- The pivot on which a palletizing robot's wrist hangs from its upper arm.
- Datum: the arm's middle plane; everything is alike on both sides.
- Arm tip: a 50 H7 bore, 92 mm long, in which the shaft must not turn.
- Wrist ears: tapered roller bearings 40 × 68 × 19, from 66 to 85 mm out. Their outer rings rest on steps in the ears, and the bearing play must be adjustable.
- Lip seals, 50 bore, run on it from 54 to 61 mm out.
- Lock nuts M35 × 1.5, 8 mm wide and self-locking, sit outside the bearings.
- It enters from one side through both ears.
- Load: up to 16 kN on one bearing, because a levelling rod pulls beside it.
- 1,000 a year.

Since the shaft goes in from one side, nothing on it may be thicker than the bore in the arm. It is therefore 50 mm in the middle and steps down toward both ends.

The middle is ground to 50.05 mm, a press fit in the arm, and runs on to 64 mm so that the seals have a ground surface too. The journals are 40.02 mm. Their shoulders stop at 65 mm, 1 mm short of the bearings, so the nuts can push the inner rings inward and set the play. A relief before each thread lets grinding wheel and nut run out. Overall length is 190 mm.

The tapered rollers' slant puts the load 15 mm outside the ears' steps, at 81 mm. At the arm's face, 16 kN thus acts on a lever of 35 mm: 560 N m over 12,270 mm³ is 46 MPa. Strength is ample; the seats set the diameters. I turn and grind it from 42CrMo4, for hard-wearing seats and threads.

CAD program (build123d, mm):

```python
"""Wrist shaft."""

import math
from typing import NamedTuple
from build123d import *

STOCK = 4
LEAD_IN = 0.8
PRESS = 0.05
OUTER_RING_PRESS = 0.04
INNER_RING_PRESS = 0.02
PITCH = {3: 0.5, 4: 0.7, 5: 0.8, 6: 1, 8: 1.25, 10: 1.5, 12: 1.75, 16: 2, 20: 2.5, 24: 3}


class Ring(NamedTuple):
    """A bearing, seal or lock nut, by its catalogue sizes."""

    bore: float
    outside: float
    width: float

    @property
    def seat(self):
        return self.outside - OUTER_RING_PRESS

    @property
    def journal(self):
        return self.bore + INNER_RING_PRESS


class Seat(NamedTuple):
    """A machined face with its bore. The plane lies in the face and looks out of it."""

    plane: Plane
    face: float  # diameter that is faced
    steps: tuple = ()  # (diameter, depth), the widest first
    cored: float = 0  # diameter of the cast hole
    stock: float = STOCK


HUB_BEARING = Ring(40, 68, 19)
HUB_NUT = Ring(35, 52, 8)
WRIST_SEAL = Ring(50, 60, 7)
WRIST_LEVEL = 66


def belt(circles):
    """The outline that runs anticlockwise round circles (u, v, r), like a belt; a negative r is a hollow."""
    normals = [math.atan2(b[1] - a[1], b[0] - a[0]) - math.acos((a[2] - b[2]) / math.dist(a[:2], b[:2])) for a, b in zip(circles, circles[1:] + circles[:1])]
    rim = lambda circle, angle: Vector(circle[0] + circle[2] * math.cos(angle), circle[1] + circle[2] * math.sin(angle))
    edges = []
    for k, circle in enumerate(circles):
        before, after = normals[k - 1], normals[k]
        if circle[2]:
            turn = (after - before) % math.tau - math.tau * (circle[2] < 0)
            edges.append(Edge.make_three_point_arc(rim(circle, before), rim(circle, before + turn / 2), rim(circle, after)))
        edges.append(Edge.make_line(rim(circle, after), rim(circles[(k + 1) % len(circles)], after)))
    return Face(Wire(edges))


def outline(points):
    """The outline through corners (u, v) or (u, v, radius)."""
    points = [p for k, p in enumerate(points) if p[:2] != points[k - 1][:2]]
    if sum(a[0] * b[1] - b[0] * a[1] for a, b in zip(points, points[1:] + points[:1])) < 0:
        points = points[::-1]
    circles = []
    for before, corner, after in zip(points[-1:] + points, points, points[1:] + points[:1]):
        centre, radius = Vector(corner[:2]), corner[2] if len(corner) > 2 else 0
        if radius:
            a, b = (Vector(before[:2]) - centre).normalized(), (Vector(after[:2]) - centre).normalized()
            centre += (a + b).normalized() * (radius / math.sin(math.radians(a.get_angle(b)) / 2))
            radius = math.copysign(radius, b.cross(a).Z)
        circles.append((centre.X, centre.Y, radius))
    return belt(circles)


def turned(profile, plane=Plane.XY):
    """A profile of corners (r, z) revolved about the plane's axis."""
    with BuildPart() as body:
        revolve(Plane(plane.origin, plane.x_dir, -plane.y_dir) * outline(profile), Axis(plane.origin, plane.z_dir))
    return body.part


def pin(diameter, plane, low, high):
    return Solid.make_cylinder(diameter / 2, high - low, plane.offset(low))


def tap_drill(thread):
    return round((thread - PITCH[thread]) * 10 - 0.01) / 10 if thread != 8 else 6.8


def machined(features):
    """What the cutters take from a casting."""
    cuts = []
    for feature in features:
        if isinstance(feature, Seat):
            if feature.face:
                cuts.append(pin(feature.face, feature.plane, 0, feature.stock + 1))
            if feature.steps:
                mouth, top = feature.steps[0][0] / 2, 0
                profile = [(0, 1), (mouth + LEAD_IN + 1, 1), (mouth, -LEAD_IN)]
                for k, (diameter, depth) in enumerate(feature.steps):
                    profile += [(diameter / 2, -top), (diameter / 2, -depth)][k == 0:]
                    top = depth
                cuts.append(turned([*profile, (0, -top)], feature.plane))
        else:
            radius, depth = feature.d / 2, feature.depth
            profile = [(0, 2), (radius, 2), (radius, -depth), (0, -depth)]
            if feature.tapped and not feature.through:
                core, floor = tap_drill(feature.d) / 2, -depth - 3 * PITCH[feature.d]
                profile[-1:] = [(core, -depth), (core, floor), (0, floor - core * math.tan(math.radians(20)))]
            hole = turned(profile)
            cuts += [feature.plane.location * Pos(spot) * hole for spot in feature.spots]
    return cuts


def cut(solids):
    """Takes solids from the part that is being built; those that overlap each other go one by one."""
    batch = []
    for solid in [*solids, None]:
        if batch and (solid is None or any(solid.bounding_box(optimal=False).overlaps(other.bounding_box(optimal=False)) for other in batch)):
            add(batch, mode=Mode.SUBTRACT)
            batch = []
        batch.append(solid)


RELIEF = 3


def nut_end(journal, start, nut, end):
    """The run of a shaft's outline from a bearing journal over a relief to the end of its lock nut's thread."""
    thread, root = nut.bore / 2, nut.bore / 2 - 1.2
    return [(journal, start - 1 - LEAD_IN), (journal - LEAD_IN, start - 1), (root, start - 1), (root, start + RELIEF - 1), (thread, start + RELIEF - 1), (thread, end - 1.2), (root, end), (0, end)]


WRIST_NUT_LEVEL = WRIST_LEVEL + HUB_BEARING.width
WRIST_SHAFT_HALF = [((WRIST_SEAL.bore + PRESS) / 2, WRIST_LEVEL - 2), (WRIST_SEAL.bore / 2 - 1, WRIST_LEVEL - 1), (HUB_BEARING.journal / 2, WRIST_LEVEL - 1),
                    *nut_end(HUB_BEARING.journal / 2, WRIST_NUT_LEVEL, HUB_NUT, WRIST_NUT_LEVEL + HUB_NUT.width + 2)]
WRIST_SHAFT_PROFILE = [*[(r, -z) for r, z in WRIST_SHAFT_HALF[::-1]], *WRIST_SHAFT_HALF]


def shaft(profile, *holes):
    with BuildPart() as body:
        with BuildSketch(Plane.XZ):
            add(outline(profile))
        revolve(axis=Axis.Z)
        cut(machined(holes))
    return body.part


result = shaft(WRIST_SHAFT_PROFILE)
```
